Please design the cross member that carries a gauge's granite slab; two lie in each table, so we need 120 a year.

It fits between two side members 510 mm apart and 40 mm high. Through each of them comes an M8 screw, 20 mm below the table's top, that stands 14 mm proud of the inner face.

Counting from the left end, two slab feet stand on its middle line at 68 and 442 mm. Each is 50 mm in diameter and has an M8 thread, 16 mm deep, in its sole. With the slab, the gauge on it and a hand leaning there, allow 300 N on each foot.

Blocks for the table's decks are held by M5 screws on its front and rear faces, at 115 and 395 mm, 20 mm below the top. The table's underside is 30 mm above the bench.

The joints lie on all sides: screws into both ends, feet on top, blocks front and rear. A 510 mm length of 40 mm slotted profile in 6063-T6 suits that. Its side slots take the blocks' M5 nuts anywhere, and its 6.8 mm core is the tapping size for M8, so the ends are threaded 16 mm deep without drilling. The side members' screws use 14 mm of that.

The feet are bolted from below through two 9 mm holes at 68 and 442 mm. Counterbores 14 mm in diameter and 14 mm deep let an M8 x 40 screw reach 14 mm into the foot; without them it would end level with the top face. The 8 mm heads also stay inside the profile, clear of the bench.

Because the feet stand near the ends, bending is small: 300 N x 68 mm = 20 N m.

CAD program (build123d, mm):

```python
"""Slab rail."""

import functools
from build123d import *

Y = Vector(0, 1, 0)
Z = Vector(0, 0, 1)
LEFT, RIGHT = -1, 1
SIDES = (LEFT, RIGHT)
SLAB_FOOT_X = 187
PROFILE = 40
SLOTS = {40: (8.2, 4.5, 12.25, 20, 6.8), 30: (6.2, 3, 9.75, 16.3, 5)}  # slots I8 and I6: mouth, lip, floor, width, core
BOLTS = {40: (8, 14, 16), 30: (6, 10, 12)}  # thread, depth of the counterbore, depth of the end threads
INNER_W = 510
INNER_X = INNER_W / 2
CLEAR = {3: 3.4, 4: 4.5, 5: 5.5, 6: 6.6, 8: 9}
COUNTERBORE = {3: 6.5, 4: 8, 5: 10, 6: 11, 8: 14}
ON_BASE = (Align.CENTER, Align.CENTER, Align.MIN)


def facing(point, way, across=None):
    """The place at point whose z is way and whose x is across."""
    return Plane(origin=point, x_dir=across, z_dir=way).location


def mirrored(half):
    """A closed outline from its right half."""
    return [*half, *[(-u, v) for u, v in reversed(half) if u]]


def boss(point, way, diameter, length, mode=Mode.ADD):
    with Locations(facing(point, way)):
        Cylinder(diameter / 2, length, align=ON_BASE, mode=mode)


def bore(point, way, diameter, depth):
    boss(point, way, diameter, depth, Mode.SUBTRACT)


def counterbored(point, way, thread, sink, depth):
    bore(point, way, CLEAR[thread], depth)
    bore(point, way, COUNTERBORE[thread], sink)


@functools.cache
def profile_section(size):
    mouth, lip, floor, width, core = SLOTS[size]
    face, root = size / 2, size / 2 - floor
    floor_half = root - 1.75
    groove = mirrored([(floor_half, root), (width / 2, root + width / 2 - floor_half), (width / 2, face - lip), (mouth / 2, face - lip), (mouth / 2, face)])
    with BuildSketch(mode=Mode.PRIVATE) as section:
        RectangleRounded(size, size, size / 10)
        Circle(core / 2, mode=Mode.SUBTRACT)
        with PolarLocations(0, 4):
            Polygon(*groove, align=None, mode=Mode.SUBTRACT)
        if size == PROFILE:
            with GridLocations(30, 30, 2, 2):
                Circle(2.75, mode=Mode.SUBTRACT)
    return section.sketch


def profile(size, length, tapped_ends=False, bolt_holes=()):
    """A length of slotted profile along z. Each bolt hole is its z and the side that is counterbored."""
    thread, sink, depth = BOLTS[size]
    extrude(profile_section(size), length, dir=Z)
    if tapped_ends:
        bore((0, 0, 0), Z, thread, depth)
        bore((0, 0, length), -Z, thread, depth)
    for z, side in bolt_holes:
        counterbored(side * (size / 2) + Z * z, -side, thread, sink, size)


@functools.cache
def make_slab_rail():
    """The cross rail under two of the slab's feet. Its left end is z = 0, and y points up."""
    with BuildPart() as rail:
        profile(PROFILE, INNER_W, True, [(INNER_X + side * SLAB_FOOT_X, -Y) for side in SIDES])
    return rail.part


result = make_slab_rail()
```
